Each of a waiter robot's two forearms has a bone inside that carries the tray, so 400 are needed a year. Measure from the wrist, x back along the forearm and y upward across it. At the elbow it lies against the flat upper-arm bone and is held by two M6 screws at (189.3, 7.5) and (178.6, -6.0). In front, the hand slides over it for 52 mm and is fixed by one M5 screw at (-22, 0), driven into the bone. It has to be pushed in through a round 34 mm hole in the arm's shell at the wrist. If a guest leans on the tray above one hand, the elbow sees 80 N m of bending in the vertical plane; the tray must stay level.

All the bending lies in one plane, so a flat bar on edge is enough: 6 mm S235, laser-cut and zinc plated. It is 27 mm high, and 27.7 mm across the corners of its section, so it passes the 34 mm hole.

The weakest place is the first elbow hole. There 80 N m over a section modulus of about 526 mm³ gives 152 MPa, against a yield of 235 MPa.

The elbow holes are drilled to 6.1 mm. They are only 17.2 mm apart, and ordinary 6.6 mm clearance would let the forearm tilt by 0.6 / 17.2, or 2°; with 6.1 mm it is 0.3°. The front 52 mm tapers to 14 mm to suit the slim hand, and is tapped M5 for its screw. The corners are rounded to 4 mm.

The part in CadQuery (millimetres):

```python
"""Forearm core."""

import math
import cadquery as cq

SIDES = (1, -1)  # the bar's upper edge, then its lower
WRIST = (-180, 912)
FOREARM_RISE = 16
CORE_Y = -3
CORE_T = 6
ELBOW_HOLE = 6.1
CORE_W, ELBOW_Z, ELBOW_SCREWS, TANG_L, TANG_W, HAND_SCREW = 27, 862, [(7, 5), (-7, -5)], 52, 14, 22
FOREARM_L = (CORE_Y - WRIST[0]) / math.cos(math.radians(FOREARM_RISE))


def sin(degrees):
    return math.sin(math.radians(degrees))


def cos(degrees):
    return math.cos(math.radians(degrees))


FOREARM_PLANE = cq.Plane(
    origin=(0, *WRIST), xDir=(0, cos(FOREARM_RISE), -sin(FOREARM_RISE)), normal=(1, 0, 0)
)  # x runs back along the forearm
FOREARM_HOLES = [
    FOREARM_PLANE.toLocalCoords(cq.Vector(0, CORE_Y + y, ELBOW_Z + z)).toTuple()[:2] for y, z in ELBOW_SCREWS
]

half = [(FOREARM_L + 15, CORE_W / 2), (0, CORE_W / 2), (-TANG_L, TANG_W / 2)]
core = (
    cq.Workplane("XY")
    .polyline([(x, s * y) for s in SIDES for x, y in half[::s]])
    .close()
    .extrude(CORE_T)
    .edges("|Z")
    .fillet(4)
    .faces(">Z")
    .workplane(origin=(0, 0, 0))
    .pushPoints(FOREARM_HOLES)
    .hole(ELBOW_HOLE)
    .faces(">Z")
    .workplane(origin=(0, 0, 0))
    .pushPoints([(-HAND_SCREW, 0)])
    .hole(5)
)

result = core
```
